- Hand knob at the rear of a meat mixer. Unscrewing it must draw out the stub shaft that supports the paddle, so that the paddle can be lifted out for washing.
- It screws onto a fixed hollow nose, M42 x 1.5, 13 mm long, and seats on the nose's end face (the datum).
- The stub shaft turns with the paddle. It is 20 mm thick up to the datum, then has a 9.8 mm tail, 12 mm long. A clip on the tail sits 8.5 mm out.
- The knob steadies the tail and takes the shaft's outward thrust, about 400 N at a jam.
- Behind the nose, the stand's face is 21 mm in from the datum.
- Wet hands, no tools, no grease near food. 2,000 a year.

The knob is nut, thrust face and plain bearing at once, and it can't be greased. Acetal suits all three: it runs dry on steel and doesn't seize on a stainless thread. At this volume it is turned from bar, without a mould.

It is a cap, 54 mm in diameter for a full grip and 18.5 long. A smooth rim slips in wet hands, so this one has a straight knurl of 1.5 mm pitch, cut 0.7 mm deep, which runs out in the chamfers. The skirt reaches 10.5 mm over the nose, with 8 mm of thread and a 2.5 mm relief at the bottom, so that the floor seats before the thread ends. About 10 mm stays free to the stand.

The floor is 8 mm thick. With the clip at 8.5 mm, the shaft has 0.5 mm of float, and comes out with the knob. The tail runs in a 10 mm hole. The shaft's shoulder bears on the floor round it: 400 N on about 235 mm² is 1.7 MPa.

CAD program (FreeCAD, mm):

```python
"""Release knob. A knurled cap. Its floor seats on the nose's end face, takes the stub shaft's thrust and is the plain bearing of its tail."""

import FreeCAD as App
import Part
from FreeCAD import Vector

PLAY = 0.2
BREAK = 0.5
M42 = 42
RELEASE_D, RELEASE_DEPTH, RELEASE_FLOOR, RELEASE_RELIEF = 54, 10.5, 8, 2.5
STUB_TAIL_D = 10
KNURL_GROOVES, KNURL_DEPTH = 113, 0.7  # a pitch of 1.5 round the rim

height = RELEASE_DEPTH + RELEASE_FLOOR
base = Vector(0, 0, -RELEASE_DEPTH)

bore = Part.makeCylinder(M42 / 2, RELEASE_DEPTH, base)
relief = Part.makeCylinder(M42 / 2 + PLAY, RELEASE_RELIEF, Vector(0, 0, -RELEASE_RELIEF))
tail_hole = Part.makeCylinder(STUB_TAIL_D / 2, height, base)

# Square bars, each with an edge toward the axis, leave grooves of 90 degrees
r = RELEASE_D / 2
corners = [
    Vector(r + KNURL_DEPTH, 0, -RELEASE_DEPTH),
    Vector(r, KNURL_DEPTH, -RELEASE_DEPTH),
    Vector(r - KNURL_DEPTH, 0, -RELEASE_DEPTH),
    Vector(r, -KNURL_DEPTH, -RELEASE_DEPTH),
]
bar = Part.Face(Part.makePolygon(corners + corners[:1])).extrude(Vector(0, 0, height))
knurl = [
    bar.rotated(Vector(0, 0, 0), Vector(0, 0, 1), (i + 0.5) * 360 / KNURL_GROOVES)
    for i in range(KNURL_GROOVES)
]

knob = Part.makeCylinder(RELEASE_D / 2, height, base)
rims = [e for e in knob.Edges if isinstance(e.Curve, Part.Circle)]
knob = knob.makeChamfer(2 * BREAK, rims)
knob = knob.cut(tail_hole).cut(bore)

mouth = [
    e
    for e in knob.Edges
    if isinstance(e.Curve, Part.Circle)
    and abs(e.Curve.Radius - M42 / 2) < 1e-6
    and abs(e.Curve.Center.z + RELEASE_DEPTH) < 1e-6
]
knob = knob.makeChamfer(BREAK, mouth)

result = knob.cut(relief).cut(knurl).removeSplitter()
Part.show(result)
```
